- Keeps a 12 mm test finger off the three upper jaws of a fuse switch and holds its steel arc plates; 20,000 a year.
- Datum: fuses' middle, Y up; Z forward from the busbars; poles at X 0, ±81.
- Live jaws: Y 51 to 84, up to Z 70.
- Fuses swing about Y −110, Z 63. When shut, bodies reach Y 38 and back to Z 25; blades, 6 mm thick, reach Y 75 and back to Z 38.
- Base: side walls 244 mm apart, with 7 mm holes at Y 51, Z 34 and Y 82, Z 46; floor at Z 16.5. Between the poles, at X ±40.5, its barriers stand in the gaps between the skirts; above Y 43 they end at Z 73, 2.4 mm thick, and carry the plate.
- Per pole, six plates 26 x 1 mm at 2.5 mm pitch from Z 76.7, Y 45.5 to 103, slid in from above; two 3 x 2 mm tips below, at X ±8.5.
- A lock eye, 4.4 x 14.4 mm, passes at X 40.5, Y 87; a 5 mm hex key at X −81, Y 87.5.

This guard stands between a hand and live jaws, next to an arc. PA6-GF30 V0 insulates and resists flame, and moulding forms plate, skirts and chutes in one piece.

A 2.5 mm plate at Z 73 covers the jaws. Skirts 3 mm thick close the side toward the fuses. They start at Y 43, because a body's rear corner swings out to √(148² + 38²) − 110 = 42.8 mm. Blade slots 7.6 mm wide leave 0.8 mm on each side of the blade at the plate; the finger test is still to be done.

In front of the plate, two cheeks and two combs make a chute for each pole. Comb slots 1.3 mm high keep the 1 mm plates apart. The lower comb's mouth flares to 14 mm and leads the blade in.

Four legs snap into the side walls. The shorter ones bend at most 0.8 mm over 23.7 mm: 1.5 x 3.4 x 0.8 / 23.7² = 0.7% strain. Openings in the plate pass the lock eye and the key.

The part in CadQuery (millimetres):

```python
"""Upper touch guard."""

from math import radians, tan
import cadquery as cq

HALF = 124.7
WALL, DRAFT, PLAY = 2.5, 0.5, 0.3
ROOT = 1
MID, PITCH = 138, 81
POLES, BARRIERS, SIDES = (-PITCH, 0, PITCH), (-PITCH / 2, PITCH / 2), (-1, 1)
BLADE_Z = 38
BARS = [146 + 60 * k for k in (1, 0, -1)]  # 60 mm busbar system, bars 12 to 30 wide and 5 or 10 thick
CLAMP_Y = 19.5
KEY_HOLE = 7
SKIRTS, SKIRT_T = (38, 43), 3
BLADE_SLOT = 7.6
SLOT_Z = BLADE_Z - 2
PLATE_T, PLATE_W, PLATE_END, PLATE_TIP, PLATE_PLAY = 1, 26, 241, (7, 10), 0.15
PLATES_Z = [76.7 + 2.5 * k for k in range(6)]
SLOT_END = 219.5
BASE_Y = (7, 266)
FLOOR_Z = 14
RIM_Z = 92
GUARD_Z = 73
SIDE_T = 2.7
GUARD_X, GUARD_END = HALF - SIDE_T - 0.2, BASE_Y[1] - MID - 2
GUARD_LATCHES = ((51, 34), (82, 46))
LATCH_HOLE = 7
SNAP_PLAY = 0.25
SLIDER_Y = 225


def prism(outline, z0, z1, draft=DRAFT):
    """Extrudes an outline from z0 to z1, narrowing by the draft."""
    feature = outline.extrude(abs(z1 - z0), taper=draft)
    if z1 < z0:
        feature = feature.mirror("XY")
    return feature.translate((0, 0, z0))


def pad(x0, x1, y0, y1, z0, z1, draft=DRAFT):
    """A rectangular rib or pocket."""
    outline = cq.Workplane("XY").center((x0 + x1) / 2, (y0 + y1) / 2).rect(abs(x1 - x0), abs(y1 - y0))
    return prism(outline, z0, z1, draft)


def boss(d, z0, z1, draft=DRAFT):
    """A round boss or hole."""
    return prism(cq.Workplane("XY").circle(d / 2), z0, z1, draft)


def rail(corners, width, y=0):
    """A section on the XZ plane at y, extruded to both sides."""
    return cq.Workplane("XZ", origin=(0, y, 0)).polyline(corners).close().extrude(width / 2, both=True)


def wall_x(z):
    """The inner face of the base's side wall."""
    return HALF - SIDE_T + (z - FLOOR_Z - WALL) * tan(radians(DRAFT))


def barb(x, reach, catch, way, width):
    """A snap's tooth on the face at x, with its ramp toward way."""
    return rail([(x - 1, catch), (reach, catch), (reach, catch + way * 0.6), (x, catch + way * 3), (x - 1, catch + way * 3)], width)


def blade_slot(skirt, end):
    """Narrows toward the floor and ends just behind the blade."""
    return pad(-BLADE_SLOT / 2, BLADE_SLOT / 2, skirt - 1, end, GUARD_Z + WALL, SLOT_Z)


def touch_guard(skirt, length, slot_end, latches):
    # Plate and skirts over three jaws, with Y outward from the fuses' middle
    guard = pad(-GUARD_X, GUARD_X, skirt, length, GUARD_Z, GUARD_Z + WALL, draft=0)
    for x in POLES:
        guard = guard.union(pad(x - 37.5, x + 37.5, skirt, skirt + SKIRT_T, GUARD_Z, FLOOR_Z + WALL + 0.5))
        guard = guard.cut(blade_slot(skirt, slot_end).translate((x, 0, 0)))
    for x in BARRIERS:
        guard = guard.union(pad(x - 1.1, x + 1.1, skirt, length, GUARD_Z + WALL, RIM_Z))
    for y, z in latches:
        catch = z + LATCH_HOLE / 2 - SNAP_PLAY + 0.05
        # The tooth's back follows the round latch hole
        hole = cq.Workplane("YZ", origin=(0, 0, z)).circle(LATCH_HOLE / 2 - SNAP_PLAY).extrude(HALF, both=True)
        tooth = barb(GUARD_X, wall_x(z) + 0.8, catch, -1, 5.6).intersect(hole)
        leg = rail([(GUARD_X - 3.4, GUARD_Z), (GUARD_X, GUARD_Z), (GUARD_X, catch - 3), (GUARD_X - 2.4, catch - 3)], 5.6)
        snap = leg.union(tooth).translate((0, y, 0))
        guard = guard.union(snap).union(snap.mirror("YZ"))
    return guard


def make_upper_touch_guard():
    face, skirt, end = GUARD_Z + WALL, SKIRTS[1], PLATE_END - MID
    guard = touch_guard(skirt, GUARD_END, SLOT_END - MID, GUARD_LATCHES)

    # Arc chutes: two cheeks, and two combs that space the plates; the lower comb's horns lead the blade in
    for x in POLES:
        for s in SIDES:
            cheek = s * (PLATE_W / 2 + 3.2)
            chute = (
                pad(cheek - s * 2.2, cheek, skirt, end, GUARD_Z, RIM_Z)
                .union(pad(s * BLADE_SLOT / 2, cheek, skirt, skirt + WALL, GUARD_Z, RIM_Z + 4))
                .cut(rail([(s * u, RIM_Z + z) for u, z in ((3.5, -3), (7, 4), (3.5, 4))], 2 * WALL, skirt))
                .union(pad(s * (PLATE_W / 2 - 3), cheek, end - WALL, end, GUARD_Z, RIM_Z))
            )
            guard = guard.union(chute.translate((x, 0, 0)))

    def inside_corner(edge):
        """Feet of the ribs, skirts and latches, ends of the blade slots, and corners of the chutes."""
        c = edge.Center()
        from_pole = min(abs(c.x - x) for x in POLES)
        if not skirt + 2 < c.y < GUARD_END - 1:
            return False
        if min(abs(c.z - GUARD_Z), abs(c.z - face)) < 0.01:
            return from_pole > 5 and abs(c.x) < GUARD_X - 0.1
        if GUARD_Z < c.z < face:
            return True
        return face < c.z < RIM_Z - 1 and abs(from_pole - (PLATE_W / 2 + 1)) < 0.4

    guard = guard.edges().filter(inside_corner).fillet(ROOT)

    # Slots for the plates
    slot_t = PLATE_T + 2 * PLATE_PLAY
    tip_x, tip_w = sum(PLATE_TIP) / 2, PLATE_TIP[1] - PLATE_TIP[0] + 2 * PLAY
    places = [(x, z + PLATE_T / 2) for x in POLES for z in PLATES_Z]
    guard = guard.cut(
        cq.Workplane("XY")
        .pushPoints([(x, end - 1.5, z) for x, z in places])
        .box(PLATE_W + 2 * PLATE_PLAY, 5, slot_t)
    )
    guard = guard.cut(
        cq.Workplane("XY")
        .pushPoints([(x + s * tip_x, skirt + 1.5, z) for x, z in places for s in SIDES])
        .box(tip_w, 5, slot_t)
    )

    # Ways for the lock's keeper and for the key of the top busbar's clamp
    keeper = pad(-2.4, 2.4, -7.3, 7.3, RIM_Z, GUARD_Z).translate((BARRIERS[1], SLIDER_Y - MID, 0))
    key = boss(KEY_HOLE, face, GUARD_Z).translate((POLES[0], BARS[0] + CLAMP_Y - MID, 0))
    return guard.cut(keeper).cut(key)


result = make_upper_touch_guard()
```
